- The card of a magnetic compass, about 2 g with its magnet, turns on this part's tip, in kerosene.
- Datum: the upper face of the brass bowl's floor. The floor is 2 mm thick and has a Ø2 hole through it on the card's axis.
- The tip belongs 7.05 mm above the datum, in a sapphire cup with 90° sides, a 0.15 mm end radius and 0.75 mm of depth.
- The card's hollow hub comes down round the part. Its bore is Ø3 from 2.6 to 5.4 mm above the datum and Ø2 from there to the jewel at 6.3 mm.
- The card must tilt 7° any way without touching.
- Friction decides the accuracy: half a degree off north, the magnet turns with only some 4 nN m.
- The part must stay fast in the floor. 3,000 a year.

Friction torque grows with the size of the contact, so the tip is lapped to a ball of 0.07 mm radius, which sits in the cup's 0.15 mm end. So small a ball needs a hard material. I choose 420 stainless steel hardened to 55 HRC, which also resists corrosion. It is magnetic, but it stands on the card's axis and is round, so it doesn't pull the card to one side as long as it holds no magnetism of its own. Hardened steel can keep some, and if that lies crosswise, it turns the card off north.

The shaft is Ø1.2. At 7° the hub's lower end swings 4.45 × tan 7° = 0.55 mm, and the shaft leaves 0.9 mm there. A Ø2 shaft would touch. The last 1.5 mm is a cone of about 40°, well inside the cup's 90°.

Below, a Ø3 collar sets the height on the floor. The stem is 0.02 mm over its hole, with a small barb and a lead-in chamfer. The part is turned, hardened and then ground on the stem. Last, after the tip is lapped, it must be demagnetised. A hard knock can still blunt the tip.

The model, in CadQuery:

```python
"""Pivot."""

import math

import cadquery as cq

CASE_H = 19.5
FOOT_T = 1.5
CASE_TOP = FOOT_T + CASE_H
COLLAR_T = 1
WELL = 10.3
FLOOR_T = 2
BOWL_TOP = CASE_TOP + COLLAR_T
FLOOR_Z = BOWL_TOP - WELL
CARD_T = 0.8
CARD_Z = 15.3
CAP_H = 3.3
JEWEL_H = 1.4
JEWEL_CUP = 0.75
PIVOT_D, PIVOT_PRESS, PIVOT_BARB, PIVOT_COLLAR_D, PIVOT_COLLAR_H = 2, 0.02, 0.015, 3, 1
NEEDLE_D, POINT_R, POINT_L = 1.2, 0.07, 1.5  # the point is lapped to a ball
CARD_TOP = CARD_Z + CARD_T
JEWEL_Z = CARD_TOP + CAP_H - JEWEL_H
POINT_Z = JEWEL_Z + JEWEL_CUP


def pivot_stem():
    """Half section of the pressed stem, with its lead-in and barb."""
    r = (PIVOT_D + PIVOT_PRESS) / 2
    return [(r - 0.2, -FLOOR_T), (r, 0.2 - FLOOR_T), (r, -0.4), (r + PIVOT_BARB, -0.2), (r, -0.2), (r, 0)]


tall = POINT_Z - FLOOR_Z


def ball(angle):
    """Point on the ball, by its angle above the horizontal."""
    a = math.radians(angle)
    return (POINT_R * math.cos(a), tall - POINT_R + POINT_R * math.sin(a))


result = (
    cq.Workplane("XZ")
    .polyline([
        (0, -FLOOR_T),
        *pivot_stem(),
        (PIVOT_COLLAR_D / 2, 0),
        (PIVOT_COLLAR_D / 2, PIVOT_COLLAR_H),
        (NEEDLE_D / 2, PIVOT_COLLAR_H + 1),
        (NEEDLE_D / 2, tall - POINT_L),
        ball(20),
    ])
    .threePointArc(ball(55), (0, tall))
    .close()
    .revolve(360, (0, 0), (0, 1))
)
```
